This shaft turns the screw of a small plastic extruder and takes its thrust. Stations run rearward from the shaft's front face.

- Screw: its shoulder bears on the front face. Its hexagon shank, nominally 10 across flats but made 9.92 for play, and 14 long, plugs in and must draw out forward by hand.
- Sealing ring 25 x 32 x 4, from 3 to 7.
- Combined needle and thrust bearing NKX 17, from 7.5 to 32.5. Its needles run straight on the shaft, and its loose washer faces forward.
- Ball bearing 6003, from 33 to 43.
- Gear wheel: bore 15, hub from 43 to 57, keyway for a 5 x 5 x 12 key. It must not creep rearward.

Load: 13 N m, peaks of 20, at 200 rpm, with 2 kN of thrust toward the rear. Grease-lubricated, warm. 3,000 a year.

Needles running on the shaft need a hard, ground surface, so I turn it from 16MnCr5, case-harden it and grind the seats. The steps fall from 25 to 17 to 15 mm, so everything goes on from the rear.

The 25 mm head does two jobs: the seal runs on it, and its rear face passes the 2 kN to the thrust washer at about 9 MPa. One ground diameter of 17.01 mm serves needles and ball bearing. Grooves 0.2 deep beside the shoulders let the grinding wheel run out.

The hexagon socket is broached 15 mm deep. Its pilot hole goes to 19, so the chips have somewhere to go. Round the corners at least 2.5 mm of wall remains, and 20 N m gives about 30 MPa of shear there, and about 60 at the keyway. That keyway is closed and takes the wheel's key, and a groove at 57 takes a 15 x 1 circlip behind it.

The part in CadQuery (millimetres):

```python
"""Output shaft."""

import math
import cadquery as cq

SHANK_AF = 10
SHANK_L = 14
OUTPUT_X = 198
THRUST_X = 205.5
OUTPUT_HEAD_D = 25
CASE_X = 241
NKX_BORE = 17
WHEELS = [(15, 22, 14, 2), (10, 18, 10, 2), (7.5, 12, 8, 1.2)]  # bore, hub, length, length of the hub before the teeth
KEYS = [(5, 12, 3, 2.3), (3, 8, 1.8, 1.4), (2, 6, 1.2, 1)]  # DIN 6885 A: width, length, depth in the shaft, depth in the hub
CIRCLIP_GROOVE_D = 14.3
CIRCLIP_GROOVE_W = 1.1
CIRCLIP_END = 2.7
PRESS = 0.02
LEAD_IN = 0.5
RELIEF_W = 1
RELIEF_DEPTH = 0.2
CENTRE_D = 3
SEAT_FIT = 0.01


def turned(*profile):
    """A round piece about z; the profile's points are (diameter, z)."""
    return cq.Workplane("XZ").polyline([(d / 2, z) for d, z in profile]).close().revolve(360, (0, 0), (0, 1))


def drilled(d, depth, angle=140):
    """A blind hole that runs up from z = 0 and ends in the drill's point."""
    return turned((0, 0), (d, 0), (d, depth), (0, depth + d / 2 / math.tan(math.radians(angle / 2))))


collar, shoulder, (bore, _, hub, _) = THRUST_X - OUTPUT_X, CASE_X - OUTPUT_X, WHEELS[0]
head, race, seat, end = OUTPUT_HEAD_D, NKX_BORE + SEAT_FIT, bore + PRESS, shoulder + hub + CIRCLIP_END  # NKX 17 takes one k6 diameter under washer and needles
race_relief, seat_relief = NKX_BORE - 2 * RELIEF_DEPTH, bore - 2 * RELIEF_DEPTH  # the grinding wheel's run-out beside the shoulders
groove = shoulder + hub
key_width, key_length, key_depth, _ = KEYS[0]

shaft = turned(
    (0, 0),
    (head - 2 * LEAD_IN, 0),
    (head, LEAD_IN),
    (head, collar - LEAD_IN),
    (head - 2 * LEAD_IN, collar),
    (race_relief, collar),
    (race_relief, collar + RELIEF_W),
    (race, collar + RELIEF_W),
    (race, shoulder - 0.3),
    (race - 2 * 0.3, shoulder),
    (seat_relief, shoulder),
    (seat_relief, shoulder + RELIEF_W),
    (seat, shoulder + RELIEF_W),
    (seat, groove),
    (CIRCLIP_GROOVE_D, groove),
    (CIRCLIP_GROOVE_D, groove + CIRCLIP_GROOVE_W),
    (seat, groove + CIRCLIP_GROOVE_W),
    (seat, end - LEAD_IN),
    (seat - 2 * LEAD_IN, end),
    (CENTRE_D, end),
    (0, end - CENTRE_D * math.sqrt(3) / 2),  # centre hole
)

# the closed keyway of the wheel
keyway = (
    cq.Workplane("YZ", origin=(bore / 2 - key_depth, 0, shoulder + hub / 2 + 0.3))
    .slot2D(key_length, key_width, 90)
    .extrude(key_width)
)
hexagon = cq.Workplane("XY").polygon(6, SHANK_AF / math.cos(math.pi / 6)).extrude(SHANK_L + 1)

result = (
    shaft.cut(keyway)
    .cut(drilled(SHANK_AF + 0.2, SHANK_L + 5))  # pilot, with room for the broach's chips
    .cut(turned((0, 0), (SHANK_AF + 2, 0), (0, SHANK_AF / 2 + 1)))
    .cut(hexagon)
)
```
